- Closes the ring-shaped gap round the base of an indoor robot, and hides nine infrared sensors that look out through it.
- Heights are from the floor, radii from the robot's upright axis.
- Below: the skirt's rim, a flat ring at 86, from radius 197.4 to 200.4.
- Above: the cover's rim at 104, with an outer radius of 190. It bears from radius 189.3 outward; inside that runs a groove 0.6 deep. A lip of radius 187.2 hangs 3 below the rim.
- Sensor eyes, 5 across, reach out to radius 187 at a height of 96. They must see out at 18, 54, 126 and 156 degrees to each side of the front, and straight back.
- Skirt and cover are screwed to the chassis.
- It should look black. Dry rooms; 3,000 a year.

The sensors need a window nearly all round, so the whole ring is one window: polycarbonate, dyed black but clear to infrared, injection-moulded. One ring has no joints to line up with the sensors.

The section leans inward from radius 199.5 at the skirt to 190.5 at the cover, and so joins the two rims. Its wall is 2.5 to 3.1 thick, and stays outside the eyes.

A lip stands 3 down inside the skirt's rim with 0.3 of play, and centres the ring. No screws or clips are needed, since both neighbours trap it, and it may sit at any angle.

The top face is 2.8 wide, and its inner part lies under the cover's groove. The mould can feed it there at several points, and the gate marks neither show nor hold the cover up. All faces lean or are short, so the ring leaves a plain two-part mould.

CAD program (FreeCAD, mm):

```python
"""Base band. Black, and clear to infrared. Its lip stands inside the skirt's rim."""

import FreeCAD as App
import Part
from FreeCAD import Vector

WALL = 3  # of the skirt
LAP = 3  # overlap of the lips at a seam
BASE_R = 200
BAND_Z, BAND_TOP, BAND_TOP_R, BAND_TOP_W = 86, 104, 190.5, 2.8


def turned(*corners):
    """A solid of revolution about z from the corners (r, z) of its section."""
    points = [Vector(r, 0, z) for r, z in corners]
    section = Part.Face(Part.makePolygon(points + points[:1]))
    return section.revolve(Vector(0, 0, 0), Vector(0, 0, 1), 360)


lip = BASE_R + 0.1 - WALL
band = turned(
    (BASE_R - 0.5, BAND_Z),
    (BASE_R - 0.55, BAND_Z + 1.6),
    (BAND_TOP_R, BAND_TOP),
    (BAND_TOP_R - BAND_TOP_W, BAND_TOP),
    (lip - 1.9, BAND_Z + 3),
    (lip - 1.7, BAND_Z - LAP),
    (lip - 0.2, BAND_Z - LAP),
    (lip, BAND_Z),
)

result = band
Part.show(result)
```
